- Folding arm that carries a drone's motor and front landing leg. 60,000 a year.
- Datum: hinge axis, arm underside z = 0, x along the arm; mm.
- Hinge: journal 6.8 across, 1.9 high; axle 3.5 above it. Round pocket of 6.25 radius; a cover rim lies at z = 6.7 out to about x = 13. Swing 119° between stops.
- A cam disc, 9.1 across, presses down into the root with 14 N. Its two teeth are 0.9 high, with flanks of 22° of turn, and stand square to the open arm. They must press the arm onto both stops.
- Motor axis (73, 0.9): three M1.6 threads on a 12 circle; an 18.3 bell turns from 3.4 above its mounting face. Three 0.9 leads run to the hinge.
- A separate flat cover, 1 thick and 6.7 wide, closes the underside from x = 9, with screws at x = 27 and 51. It is cemented in, and its screw seats rise to z = 2.1.
- Ground: z = -36.
- Loads: 7 N up at the foot, x = 85; 1 N thrust.

Leads, motor seat, leg and hinge in one light piece call for a moulding, and ABS is tough enough for hard landings. The beam is 8.8 mm wide with a channel of 5.4 mm, open below so that the leads are laid in. Past the root its top rises to a ridge that falls from about 9 to 7 mm.

The root stays 6.5 mm high to pass under the rim. Outside the hinge cup the beam is weakest at x = 9, where the cover's rebate thins the channel's walls and the cover's end carries nothing yet. The landing gives 532 N mm x 4.04 / 96 mm⁴ = 22 MPa there, about half of ABS's yield. The cup, with its window for the leads, needs a test.

Two wide recesses in the cup's floor take the cam's teeth, at one end when open and at the other when folded. They are set so that the stops come 7° before the teeth are home.

The motor stands on a 1.2 mm floor in a cup whose rim ends 0.5 mm below the bell. The leg is hollow from below, and webs blend it into the cup.

CAD program (CadQuery, mm):

```python
"""Front left arm."""

import math
import cadquery as cq

WALL = 1.2
DRAFT = math.tan(math.radians(0.7))
SHUT = math.tan(math.radians(3.5))  # lean of a notch's edges, along which the halves of the mould shut on each other
CORNER_R, RIB_R = 0.55, 0.3  # inside corners between walls, and at the roots of ribs and bosses
SEAM = 0.1  # gap between shells that show a joint line
FIT = 0.1  # gap on each side of what lies in a moulded pocket
SHORT_SCREW = (1.4, 4, 2.7, 1.16)
SMALL_PILOT = 1.1
SMALL_BOSS = 3.2
TIP_ROOM = 0.5
DIMPLE_SEAT = 1.15
DIMPLE_H = 2.1
FRONT = dict(length=73, offset=0.9, swing=119, leg=36, step=(13, 14), low=(7.2, 5.8), ridge=(9.7, 6.8))
ARM_HALF, ARM_LEAN, RIDGE_Y, FLARE = 4.4, 0.35, 2.4, (20, 2.9)
EYE_R, EYE_BORE_R, EYE_H, EYE_FLOOR = 6, 4.7, 6.5, 2
JOURNAL_D = 6.8
JOURNAL_PLAY = 0.2
TOOTH_H, TOOTH_CREST, TOOTH_FLANK = 0.9, 5, 22  # face cam with flanks of 30 degrees: height, half angle of a crest, angle of a flank
TOOTH_LEAD = 7  # the arm meets each stop so many degrees before the teeth are home, so that they press it there
LEAD_WINDOW = 3
CUP_R, CUP_H, CUP_BORE_R, CUP_FLOOR = 9.8, 7.9, 8.4, (3.8, 5)
CHANNEL_HALF, LID_HALF, LID_T, LID_LENGTH, LID_SCREWS = 2.7, 3.35, 1, 64, (-46, -22)  # wire cover, measured from the motor
LEG_TOP = [(8.6, -5.7, 0.3), (11.6, -5.7, 0.6), (16.1, -2.9, 0.5), (16.1, 2.9, 0.5), (11.6, 5.7, 0.6), (8.6, 5.7, 0.3)]
LEG_FOOT = [(9.7, -5.1, 0.3), (11.8, -5.1, 0.6), (15.7, -2.6, 0.5), (15.7, 2.6, 0.5), (11.8, 5.1, 0.6), (9.7, 5.1, 0.3)]
LEG_HOLLOW = [(10.7, -4.2, 0.5), (14.7, -1.9, 0.5), (14.7, 1.9, 0.5), (10.7, 4.2, 0.5)]
LEG_RIM_Z, LEG_WELL_Z = 4.6, 2.8
BLEND_X, BLEND_Y, BLEND_DEPTH = 6, 4.1, 8  # where the leg's webs meet the cup, their inner faces, and their depth on a long leg
CUP_NOSE = [(9.9, 6.5), (9.9, 5.1), (15.3, 2.2)]  # the cup's plan toward the leg
BELL_D = 18.3
BASE_PCD = 12


def outline(corners, z=0.0, inset=0.0):
    """A closed outline at height z through anticlockwise corners (x, y, radius), drawn in by inset."""
    points, ends = [cq.Vector(x, y, z) for x, y, _ in corners], []
    for k, (_, _, radius) in enumerate(corners):
        before = (points[k] - points[k - 1]).normalized()
        after = (points[(k + 1) % len(points)] - points[k]).normalized()
        turn = math.atan2(before.cross(after).z, before.dot(after))
        inward = cq.Vector(0, 0, 1).cross(before + after).normalized()
        corner = points[k] + inward * (inset / math.cos(turn / 2))
        radius = radius and max(radius - inset * math.copysign(1, turn), 0.2)
        reach, bulge = radius * math.tan(abs(turn) / 2), math.copysign(radius / math.cos(turn / 2) - radius, turn)
        ends.append((corner - before * reach, corner + inward * bulge, corner + after * reach, radius))
    edges = []
    for k, (start, middle, end, radius) in enumerate(ends):
        if radius:
            edges.append(cq.Edge.makeThreePointArc(start, middle, end))
        edges.append(cq.Edge.makeLine(end, ends[(k + 1) % len(ends)][0]))
    return cq.Wire.assembleEdges(edges)


def oblong(x0, x1, y0, y1, radius=0.0):
    return [(x0, y0, radius), (x1, y0, radius), (x1, y1, radius), (x0, y1, radius)]


def stack(*levels, plane="XY"):
    """A solid ruled through levels (corners, z, inset)."""
    place = cq.Location(cq.Plane.named(plane))
    return cq.Workplane(obj=cq.Solid.makeLoft([outline(*level).moved(place) for level in levels], True))


def drafted(corners, z0, z1, inset=0.0, draft=DRAFT):
    """A prism that narrows from z0 toward z1."""
    return stack((corners, z0, inset), (corners, z1, inset + abs(z1 - z0) * draft))


def pin(at, z0, z1, d, draft=0.0):
    """A round post or hole that has diameter d at z1 and grows toward z0."""
    foot, way = cq.Vector(at[0], at[1], z0), cq.Vector(0, 0, math.copysign(1, z1 - z0))
    high = abs(z1 - z0)
    if draft:
        return cq.Workplane(obj=cq.Solid.makeCone(d / 2 + high * draft, d / 2, high, foot, way))
    return cq.Workplane(obj=cq.Solid.makeCylinder(d / 2, high, foot, way))


def pilot(at, seat, face, screw=SHORT_SCREW, d=SMALL_PILOT):
    """The hole, from face on, for a thread-forming screw whose head bears at seat."""
    return pin(at, face, seat + math.copysign(screw[1] + TIP_ROOM, face - seat), d)


def beam_heights(arm, x):
    """Height of the beam's front edge and of its ridge at x."""
    return [root + (end - root) * x / arm["length"] for root, end in (arm["low"], arm["ridge"])]


def beam_section(arm, x):
    """A five-sided section whose top slopes to the front; it flares into the motor cup."""
    flare = max(0.0, x - (arm["length"] - 6 - FLARE[0])) / FLARE[0]
    half, y = ARM_HALF + FLARE[1] * flare ** 4, arm["offset"]
    low, ridge = beam_heights(arm, x)
    points = [
        (x, y - half, 0),
        (x, y + half, 0),
        (x, y + half - ARM_LEAN, ridge - 0.7 - flare ** 2),
        (x, y + RIDGE_Y, ridge),
        (x, y - half + ARM_LEAN, low),
    ]
    return cq.Wire.makePolygon([cq.Vector(*point) for point in points], close=True)


def channel(arm):
    """The way of the motor's leads, open below, with round corners under its roof."""
    length, y, step = arm["length"], arm["offset"], max(arm["step"]) + 1.5

    def high(x):
        front, rear = beam_heights(arm, x)
        return x, front - 1.1, rear - 1.6

    roofs = [
        (EYE_R - 1, EYE_H - WALL, EYE_H - WALL),
        (step, EYE_H - WALL - 0.1, EYE_H - WALL),
        high(step + 2),
        high(length - 12.5),
        (length - 10.5, CUP_FLOOR[0], CUP_FLOOR[0]),
        (length - 6, CUP_FLOOR[0], CUP_FLOOR[0]),
    ]
    half = CHANNEL_HALF

    def section(front, rear):
        return [(y - half, -1, 0), (y + half, -1, 0), (y + half - 0.15, rear, CORNER_R), (y - half + 0.15, front, CORNER_R)]

    way = stack(*((section(front, rear), x, 0) for x, front, rear in roofs), plane="YZ")
    return way.intersect(drafted(oblong(EYE_R, length, -CUP_R, CUP_R), -1, CUP_H + 2, 0, 0.02))


def rebate(arm):
    """The wire cover's seat along the channel."""
    return (
        cq.Workplane(origin=(arm["length"] - LID_LENGTH - SEAM, arm["offset"] - LID_HALF - SEAM, -1))
        .box(LID_LENGTH + SEAM, 2 * (LID_HALF + SEAM), LID_T + 1, centered=False)
        .edges("|X and >Z")
        .fillet(RIB_R)
    )


def cup_bore(at, mouth, floor):
    bore = pin(at, mouth, floor, 2 * CUP_BORE_R, DRAFT)
    return bore.edges("<Z" if floor < mouth else ">Z").fillet(CORNER_R)


def cam_teeth(crest, z):
    """Two teeth with helical flanks that hang from z, on the x axis. crest: half the angle of a crest."""
    def flank(x, side):
        points = [
            cq.Vector(x, side * x * math.tan(math.radians(crest + TOOTH_FLANK * k / 3)), z + TOOTH_H * (k / 3 - 1))
            for k in range(5)
        ]
        return cq.Edge.makeSpline(points, parameters=[0.0, 1.0, 2.0, 3.0, 4.0])

    def section(x):
        left, right = flank(x, 1), flank(x, -1)
        return cq.Wire.assembleEdges([
            left,
            cq.Edge.makeLine(left.endPoint(), right.endPoint()),
            right,
            cq.Edge.makeLine(right.startPoint(), left.startPoint()),
        ])

    tooth = cq.Workplane(obj=cq.Solid.makeLoft([section(1), section(EYE_R)], True))
    return [tooth, tooth.rotate((0, 0, 0), (0, 0, 1), 180)]


def eye_room(arm):
    """The cup of the hinge, with two recesses in its floor. The disc's teeth press on one end of each while the arm is open, and on the other while it is folded."""
    half = (180 - abs(arm["swing"])) / 2
    turn = 90 + math.copysign(half, arm["swing"])
    recesses = [
        tooth.rotate((0, 0, 0), (0, 0, 1), turn).intersect(pin((0, 0), 0, EYE_FLOOR, 2 * EYE_BORE_R))
        for tooth in cam_teeth(half - TOOTH_LEAD + TOOTH_CREST, EYE_FLOOR)
    ]
    return [pin((0, 0), EYE_H + 1, EYE_FLOOR, 2 * EYE_BORE_R, DRAFT), *recesses]


def lead_window(arm):
    """The channel goes on through the cup's wall, on the side that the arm folds to."""
    way = math.copysign(1, arm["swing"])
    edge = arm["offset"] + way * (CHANNEL_HALF - 0.2)
    window = drafted(oblong(1, EYE_R + 1, *sorted((edge, edge - way * LEAD_WINDOW))), EYE_H - WALL, -1, 0, -SHUT)
    return window.cut(pin((0, 0), EYE_H, -2, 2 * (EYE_BORE_R - EYE_H * SHUT - FIT), SHUT))


def cup_plan(z, inset):
    """The motor cup is round, and drawn out toward the leg."""
    r, (x, y) = CUP_R - inset, CUP_NOSE[0]
    angle = math.atan2(y, x) + math.acos(CUP_R / math.hypot(x, y))
    half = [(r * math.cos(angle), r * math.sin(angle)), *((u - inset, v - inset) for u, v in CUP_NOSE)]
    corners = [cq.Vector(u, v, z) for u, v in half] + [cq.Vector(u, -v, z) for u, v in reversed(half)]
    sides = [cq.Edge.makeLine(a, b) for a, b in zip(corners, corners[1:])]
    return cq.Wire.assembleEdges([*sides, cq.Edge.makeThreePointArc(corners[-1], cq.Vector(-r, 0, z), corners[0])])


def arm_shape(arm):
    length, y, leg = arm["length"], arm["offset"], arm["leg"]
    motor, at_motor = (length, y), (length, y, 0)
    part = cq.Workplane(obj=cq.Solid.makeLoft([beam_section(arm, 2 + (length - 8) * k / 20) for k in range(21)]))

    # The root is flat, to pass into the body
    front, rear = arm["step"]
    root = [(-1, y - 6, 0), (front + (front - rear) * 0.2, y - 6, 0), (rear - (front - rear) * 0.2, y + 6, 0), (-1, y + 6, 0)]
    part = part.cut(drafted(root, EYE_H, EYE_H + 4, 0, -0.3))
    part = part.union(pin((0, 0), 0, EYE_H, 2 * (EYE_R - EYE_H * DRAFT), DRAFT))

    # The leg has a shallow well on top; the motor cup's sloping shoulder runs down into it
    part = part.union(stack((LEG_FOOT, -leg, 0), (LEG_TOP, 0, 0), (LEG_TOP, LEG_RIM_Z, 0.2)).translate(at_motor))
    part = part.cut(drafted(LEG_HOLLOW, LEG_RIM_Z + 1, LEG_WELL_Z, -0.3).translate(at_motor))
    cup = cq.Workplane(obj=cq.Solid.makeLoft([cup_plan(0, 0), cup_plan(CUP_H + 1, 0.15)], True)).translate(at_motor)
    part = part.union(cup.intersect(pin(motor, -1, CUP_H, BELL_D, 1)))

    # A web on each side of the leg blends it into the cup's underside
    (top_x, top_y, _), (foot_x, foot_y, _), deep = LEG_TOP[-1], LEG_FOOT[-1], min(BLEND_DEPTH, 0.6 * leg)
    back = top_x + (foot_x - top_x) * deep / leg + 0.4
    run = back - BLEND_X
    radius, half = (run ** 2 + deep ** 2) / (2 * run), math.atan2(run, deep)  # the arc leaves the leg upright
    blend = (
        cq.Workplane("XZ", origin=at_motor)
        .moveTo(back, -deep)
        .lineTo(back + 0.5, -deep)
        .lineTo(back + 0.5, 0.5)
        .lineTo(BLEND_X, 0.5)
        .lineTo(BLEND_X, 0)
        .threePointArc((back - radius * (1 - math.cos(half)), -deep + radius * math.sin(half)), (back, -deep))
        .close()
        .extrude(CUP_R, both=True)
    )
    for side in (1, -1):
        web = [
            oblong(0, 2 * CUP_R, *sorted((side * inner, side * (outer - 0.15))))
            for inner, outer in ((BLEND_Y, top_y), (BLEND_Y + leg * DRAFT, foot_y))
        ]
        part = part.union(blend.intersect(stack((web[0], 1, 0), (web[1], -leg, 0)).translate(at_motor)))
    part = part.cut(drafted(LEG_HOLLOW, -leg, LEG_WELL_Z - WALL, 0, 0.0095).translate(at_motor))  # hollow leg

    # Seat of the motor, with the room for its screws and leads below
    for room in (cup_bore(motor, CUP_H, CUP_FLOOR[1]), cup_bore(motor, -2, CUP_FLOOR[0]), channel(arm), rebate(arm)):
        part = part.cut(room)
    floor = cq.Workplane(origin=(length, y, CUP_FLOOR[0]))
    floor_t = CUP_FLOOR[1] - CUP_FLOOR[0]
    part = part.cut(floor.circle(2.2).extrude(floor_t))
    part = part.cut(
        cq.Workplane(origin=(length, y, CUP_FLOOR[0])).polarArray(BASE_PCD / 2, 0, 360, 3).circle(0.9).extrude(floor_t)
    )
    part = part.cut(
        cq.Workplane(origin=(length - 5.6, y, CUP_FLOOR[0])).rect(3.6, 4).extrude(floor_t).edges("|Z").fillet(0.8)
    )
    for x in LID_SCREWS:
        at = (length + x, y)
        part = part.union(pin(at, beam_heights(arm, length + x)[0], DIMPLE_H, SMALL_BOSS - 0.2, DRAFT))
        part = part.cut(pilot(at, DIMPLE_SEAT, DIMPLE_H))
    for room in (*eye_room(arm), lead_window(arm)):
        part = part.cut(room)
    part = part.cut(pin((0, 0), 0, EYE_FLOOR, JOURNAL_D + JOURNAL_PLAY))
    return part.cut(pin((0, 0), 0, 0.3, JOURNAL_D + JOURNAL_PLAY, 1))


result = arm_shape(FRONT)
```
